Each drum hangs on one of these arms. One end is held in a 38 mm resin ball, moulded round it, which a clamp grips. The drum's bracket slides on the other leg, at a right angle to the first.

- Bracket: 10.5 mm bore, 40 mm long, with 40 mm of height adjustment on a non-slip surface.
- Stop collar on the same leg: 12 mm long, 10.2 mm bore.
- Clamp: its outer wall stands 20.5 mm from the ball's centre. The arm swings up to 34.5° and tilts 27° in an opening there, and only straight bar may pass through it.

The moment at the ball reaches 20 N m in any direction, twisting included, and the end must not work loose in the resin. Our bender takes only smooth stock. Finish bright and sweat-proof. Make 40,000 a year.

The bracket's bore leads to 10 mm bar. At 20 N m the bending stress in the round bar is 20,000 / 98 = 204 MPa, so I choose S355 steel, which still bends well.

To key it in the ball, the end is pressed flat to 19.6 × 4 mm over 16 mm, the same area as the round bar, and blends back to round over 12 mm. Twisting at 20 N m presses the resin with about 20,000 × 6 / (16 × 19.6²) = 20 MPa. At least 3.4 mm of resin covers the flat's corners.

The short leg reaches 49 mm from the ball's centre. With a 13 mm bend radius it stays straight for 36 mm, clear of the opening even at full swing.

The long leg measures 160 mm over the bend, room for collar, bracket and adjustment. Its tip has a 3 mm chamfer to find the bracket. The knurl, drawn plain here, is rolled after bending because the bender needs smooth bar. Chrome follows.

CAD program (CadQuery, mm):

```python
"""Rod."""

import cadquery as cq

ROD_D, ROD_L, ROD_SHORT, BEND_R, POINT = 10, 160, 49, 13, 3
ROD_TAIL, ANCHOR_L, ANCHOR_W, ANCHOR_T, ANCHOR_RUN = 12, 16, 19.6, 4, 12  # the end in the ball is pressed flat
ROD_TIP = ROD_D / 2 - ROD_L
ANCHOR_END = ANCHOR_L + ANCHOR_RUN - ROD_TAIL


def make_rod():
    """Origin at the ball's centre: the short leg runs along y, the long leg down. The flat end keys it in the ball."""
    flat = cq.Sketch().rect(ANCHOR_T, ANCHOR_W).vertices().fillet(0.1)
    full = cq.Sketch().rect(ROD_D + 0.1, ROD_D + 0.1).vertices().fillet(ROD_D / 2)

    run = (
        cq.Workplane("XZ", origin=(0, ANCHOR_END, 0))
        .placeSketch(full, flat.moved(cq.Location(cq.Vector(0, 0, ANCHOR_RUN))))
        .loft(ruled=True)
    )
    anchor = (
        cq.Workplane("XZ", origin=(0, ANCHOR_L - ROD_TAIL, 0))
        .placeSketch(flat)
        .extrude(ANCHOR_L)
    )

    path = (
        cq.Workplane("YZ")
        .moveTo(ANCHOR_END, 0)
        .lineTo(ROD_SHORT - BEND_R, 0)
        .tangentArcPoint((ROD_SHORT, -BEND_R), relative=False)
        .lineTo(ROD_SHORT, ROD_TIP)
    )
    rod = (
        cq.Workplane("XZ", origin=(0, ANCHOR_END, 0))
        .circle(ROD_D / 2)
        .sweep(path)
        .faces("<Z")
        .chamfer(POINT)
    )
    return run.union(anchor).union(rod)


result = make_rod()
```
